A wiring hood above a food line has a hexagonal opening, 330 mm across flats, under a hexagonal lid of 366. This part keeps dust and wiping water out between them. Six M4 screws near the lid's corners, on a 400 mm circle, draw the lid down onto loose spacers 8 mm in diameter and 2 mm high, which fix the gap. The screws' clinch nuts, in the sheet below, are open at the bottom, inside the hood. The lid comes off for service and must seal again afterwards. The thin sheet below can't take a hard squeeze. One for each of 40 hoods a year.

Soft closed-cell EPDM foam seals at low pressure, doesn't soak up water and recovers when the lid is lifted. The spacers set the gap at 2 mm, so a 3 mm sheet is always squeezed by a third, however hard the screws are turned.

The ring fills the whole land between opening and lid, 18 mm wide on every side, with 10 mm radii at the corners. Six 8 mm holes fit round the spacers and keep them over their nuts while the lid goes on. Inside each hole, 7 mm of foam run on unbroken, so water that creeps out under a spacer still meets a seal. Water that follows a screw's thread doesn't: it runs through the open nut into the hood, past the gasket. Each screw therefore needs a rubber-faced M4 sealing washer under its head before the hood is put to use.

It is laser-cut from sheet in one piece. There are no joints to leak, and 40 a year need no cutting die.

The model, in build123d:

```python
"""Lid gasket."""

from math import cos, radians, sin
from build123d import *

SPACER_D = 8
FOAM_T = 3
HOOD_WALLS = [30 + 60 * k for k in range(6)]
LID = 366
LID_OPENING = 330
LID_CIRCLE = 400
DOWN = (Align.CENTER, Align.CENTER, Align.MAX)
CUT = Mode.SUBTRACT


def polar(r, angle):
    return r * cos(radians(angle)), r * sin(radians(angle))


def drill(d, depth, lead=0):
    Cylinder(d / 2, depth, align=DOWN, mode=CUT)
    if lead:
        Cone(d / 2, d / 2 + lead, lead, align=DOWN, mode=CUT)


def lifted(points, z):
    return [(x, y, z) for x, y in points]


LID_SCREWS = [polar(LID_CIRCLE / 2, a + 30) for a in HOOD_WALLS]


def lid_outline(flats, z=0):
    with BuildSketch(Plane.XY.offset(z)) as outline:
        RegularPolygon(flats / 2, 6, major_radius=False)
        fillet(outline.vertices(), 10)
    return outline.sketch


with BuildPart() as p:
    extrude(lid_outline(LID), FOAM_T)
    extrude(lid_outline(LID_OPENING), FOAM_T, mode=CUT)
    with Locations(*lifted(LID_SCREWS, FOAM_T)):
        drill(SPACER_D, FOAM_T)

result = p.part
```
